A robot hand's thumb swings about one axis and bends about another that crosses it. This part swings, and the thumb bends on it. Points are (u, v) in mm from the bend axis; the open thumb lies along +v.
- Bend: a hardened steel worm, module 0.6, rides on the thumb with its axis at u = 18.3. It must work as on a 48-tooth wheel, from 4° past open to 30° bent. The thumb turns on a fixed 3.97 mm shaft through the origin.
- Swing axis: through the origin, 41° from +v toward −u. Fixed 3 mm pins lie on it, ending 2.7 above and 4.9 below the origin. Upper lug at 7.05. From it a fixed 3 mm pin, 5.4 off the axis, reaches down to 4.7: the post's face meets it 4° past each end of the 60° swing.
- Swing wheel: its face 12.2 below, with two cheeks 6.1 apart and 3.8 high.
- Tip link: a fork 6 over and 2.7 inside, on a 2 mm pin at (6, 1.6).
- Thumb's slot: 6.2 wide, radius 15.6, with a rib 2.6 wide that reaches in to 15.3. On the open thumb a wall closes it at v = 10.6, from u = 9.2 outward.
- 50 N on the thumb's pad: 3.6 N m about the bend axis. The tip link then pulls on its pin with 226 N and adds 1.3, so the teeth hold 4.9 N m.
- 2,000 a year.

Post and gear sector are one plate here, so the 4.9 N m never crosses a joint between them. The worm is hardened steel, so the plate is phosphor bronze, which also turns well on the swing pins. At 2,000 a year it is milled from plate, reamed in a jig and hobbed.

The plate is 6 mm thick, for the thumb's slot and the swing wheel's cheeks. The post is 8 mm wide round a 3.03 mm bore. The bend shaft's hole crosses that bore between the ends of the two pins, and holds the shaft by a press fit.

The sector has a pitch radius of 14.4 mm, so the teeth take 4.9 / 0.0144 = 340 N. Ten tooth gaps cover the 34° of travel and the worm's length. The rim is throated, and the teeth wrap the worm. Beside the link's pin both faces are recessed to a 2.6 mm web, which the link's fork straddles without standing proud. The sector's end face is the stop past open. It reaches in only as far as the slot's wall does, and from there the web's upper edges slope down to the post. With an end face 0.6 mm longer they would lie higher, in the link's way: the slot in its fork ends 8.4 mm from the pin in 0.6 mm corners, and these would catch the edges about 2.5° past open, short of the stop at 4°. With the shorter face they are still 0.18 mm clear at the stop.

The part in build123d (millimetres):

```python
"""Thumb bracket."""

import functools
import math
from itertools import pairwise
from build123d import *

PRESS, RUN = 0.02, 0.03  # a reamed hole under or over its pin
LEAD_IN = 0.3  # the chamfer on a pin's end and at the mouth of its hole
PIN_D, AXLE_D, PIVOT_D = 2, 3, 4
MODULE = 0.6
FLANK = 25
BACKLASH = 0.05
WORM_PITCH_D = 7.8
TEETH, SECTOR_TEETH = 22, 48  # the 22 belongs to the hand's other worm wheels and shapes nothing here; 48 is the whole circle of this sector
LEAD = math.pi * MODULE
WHEEL_TIP, SECTOR_TIP = (MODULE * (n / 2 + 1) for n in (TEETH, SECTOR_TEETH))
THROAT = 0.3
THROAT_HALF = 2
LINK_EYE_R = 2
SWING_WHEEL_Z, BEND_Z, THUMB_RISE = -9.2, 5.5, 49  # heights along the swing axis, from a point 5.5 below the bend axis: the middle of the swing wheel, and the bend axis; then 90 degrees less the angle between swing axis and open thumb
BRACKET_W, BRACKET_WEB, BRACKET_HALF, BRACKET_TOP = 6, 2.6, 4, 12.5  # the bracket is post and worm sector in one
SECTOR_STOP_Z, SECTOR_STOP_Y, OVERRUN = 10.6, 9.2, 4  # the sector's end meets the wall in the thumb's slot that many degrees past open
SECTOR_GROOVE = 3.2  # the width of the throat in its rim
SWING_W = 5
THUMB_ANCHOR = (6, 1.6)


def turned(point, angle, about=(0, 0)):
    a = math.radians(angle)
    y, z = point[0] - about[0], point[1] - about[1]
    return about[0] + y * math.cos(a) - z * math.sin(a), about[1] + y * math.sin(a) + z * math.cos(a)


def outline(*corners):
    """A flat face through corners (u, v) or (u, v, radius)."""
    edges, ends = [], []
    for k, c in enumerate(corners):
        at, before, after = (Vector(*p[:2]) for p in (c, corners[k - 1], corners[(k + 1) % len(corners)]))
        a, b = (before - at).normalized(), (after - at).normalized()
        half = math.radians(a.get_angle(b)) / 2
        r = c[2] if len(c) > 2 else 0
        ends.append((at + a * r / math.tan(half), at + b * r / math.tan(half)))
        if r:
            edges.append(Edge.make_three_point_arc(ends[-1][0], at + (a + b).normalized() * (r / math.sin(half) - r), ends[-1][1]))
    edges += [Edge.make_line(ends[k - 1][1], ends[k][0]) for k in range(len(corners)) if (ends[k - 1][1] - ends[k][0]).length > 1e-6]
    face = Face(Wire(edges))
    return face if face.normal_at().Z > 0 else -face


def belt(*wheels):
    """The face inside a belt that runs anticlockwise round circles (u, v, radius); it passes behind those of negative radius."""
    spans = []
    for (u, v, r), (p, q, s) in pairwise([*wheels, wheels[0]]):
        side = math.atan2(q - v, p - u) - math.acos((r - s) / math.hypot(p - u, q - v))
        spans.append(side)
    on = lambda w, a: (w[0] + w[2] * math.cos(a), w[1] + w[2] * math.sin(a))
    edges = []
    for k, w in enumerate(wheels):
        a, b = spans[k - 1], spans[k]
        sweep = (b - a) % math.tau if w[2] > 0 else -((a - b) % math.tau)
        edges += [Edge.make_three_point_arc(on(w, a), on(w, a + sweep / 2), on(w, b)), Edge.make_line(on(w, b), on(wheels[(k + 1) % len(wheels)], b))]
    return Face(Wire(edges))


def rod(d, start, way, length):
    return Solid.make_cylinder(d / 2, length, Plane(start, z_dir=way))


def cone(d0, d1, start, way, length):
    return Solid.make_cone(d0 / 2, d1 / 2, length, Plane(start, z_dir=way))


def sunk(d, start, way, length):
    """A hole with a lead-in at its mouth, and room for the countersink before it."""
    return rod(d, start, way, length).fuse(cone(d + 2 * (LEAD_IN + 1), d - 0.2, Vector(start) - Vector(way).normalized(), way, LEAD_IN + 1.1))


def gap_section(teeth, z):
    """The gap about +x that the worm's thread rolls out, z off the wheel's middle. Outside the throat it runs straight on, and lets the grease in."""
    pitch, worm, slope, rise = MODULE * teeth / 2, WORM_PITCH_D / 2, math.tan(math.radians(FLANK)), LEAD / math.tau
    off = max(-THROAT_HALF, min(z, THROAT_HALF))
    deepest, shallowest = math.sqrt((worm + 1.25 * MODULE) ** 2 - off ** 2), worm - MODULE - 0.22 * abs(off)
    flanks = []
    for side in (-1, 1):
        points = []
        for k in range(5):
            depth = deepest + (shallowest - deepest) * k / 4
            r, x = math.hypot(depth, off), pitch + worm - depth
            thread = side * (LEAD / 4 + BACKLASH / 2 - (r - worm) * slope) + rise * math.asin(off / r)
            y = (pitch - x) / (side * slope * depth / r + rise * off / r ** 2)  # the flank's normal passes through the pitch point
            points += [(x, thread)] * (k == 0) + [turned((x, y), math.degrees((thread - y) / pitch))]
        flanks.append(points)
    (a, *left), (b, *right) = flanks
    edges = [Edge.make_line(a, left[0]), Edge.make_spline(left, parameters=list(range(5))), Edge.make_line(left[-1], right[-1]),
             Edge.make_spline(right[::-1], parameters=list(range(5))), Edge.make_line(right[0], b), Edge.make_line(b, a)]
    return Pos(0, 0, z) * Wire(edges).rotate(Axis.Z, math.degrees((z - off) * rise / worm / pitch))


def tooth_gaps(teeth, width, numbers):
    """Throated gaps, counted from one about +x. The worm bears on lines 4 long, on one and a half teeth at a time."""
    spans = [(-width / 2 - 0.1, -THROAT_HALF), [THROAT_HALF * k / 3 for k in range(-3, 4)], (THROAT_HALF, width / 2 + 0.1)]
    low, throat, high = (Solid.make_loft([gap_section(teeth, z) for z in span]) for span in spans)
    gap = throat.fuse(low, high)
    return [gap.rotate(Axis.Z, k * 360 / teeth) for k in numbers]


def on_post(out, up, *radius):
    """A point of the bracket, given from the swing axis and along it, in the frame of its sector."""
    return *turned((out, up - BEND_Z), 90 - THUMB_RISE), *radius


def bracket_outline():
    """The post, and the sector before it."""
    foot, rim = SWING_WHEEL_Z + SWING_W / 2, SECTOR_TIP + THROAT
    stop = [turned((y, SECTOR_STOP_Z), -OVERRUN) for y in (rim + 2, SECTOR_STOP_Y)]  # no further in than the wall, so that the web's upper edges pass the link's fork
    plate = outline(on_post(-BRACKET_HALF, foot), on_post(rim, foot), *stop, on_post(BRACKET_HALF, 8, 1.7), on_post(BRACKET_HALF, BRACKET_TOP), on_post(-BRACKET_HALF, BRACKET_TOP))
    return plate & Face(Wire.make_circle(rim))


def bracket_recess():
    """In each face, the room of the link's fork."""
    return belt((*THUMB_ANCHOR, LINK_EYE_R + 0.3), (7.4, 16, 2.2), (-1, 14.5, 2.2))


def sector_throat(less=0):
    return Pos(0, 0, less - SECTOR_GROOVE / 2) * tube(2 * (SECTOR_TIP + less), 4 * SECTOR_TIP, SECTOR_GROOVE - 2 * less)


@functools.cache
def make_thumb_bracket():
    """Its z is the bend axis."""
    with BuildPart() as bracket:
        extrude(bracket_outline(), BRACKET_W / 2, both=True)
        add(sector_throat(), mode=Mode.SUBTRACT)
        add(tooth_gaps(SECTOR_TEETH, BRACKET_W, range(-3, 7)), mode=Mode.SUBTRACT)
        add([Solid.extrude(Pos(0, 0, s * BRACKET_WEB / 2) * bracket_recess(), (0, 0, s * 3)) for s in (-1, 1)], mode=Mode.SUBTRACT)
        add([sunk(PIVOT_D - RUN - PRESS, (0, 0, BRACKET_W / 2), (0, 0, -1), 9), sunk(PIN_D + RUN, (*THUMB_ANCHOR, BRACKET_WEB / 2), (0, 0, -1), 5)], mode=Mode.SUBTRACT)
        add(sunk(AXLE_D + RUN, on_post(0, BRACKET_TOP), on_post(0, BEND_Z - 1), 25), mode=Mode.SUBTRACT)
    return bracket.part


def tube(bore, d, length):
    with BuildPart() as part:
        Cylinder(d / 2, length, align=(Align.CENTER, Align.CENTER, Align.MIN))
        Hole(bore / 2)
    return part.part


result = make_thumb_bracket()
```
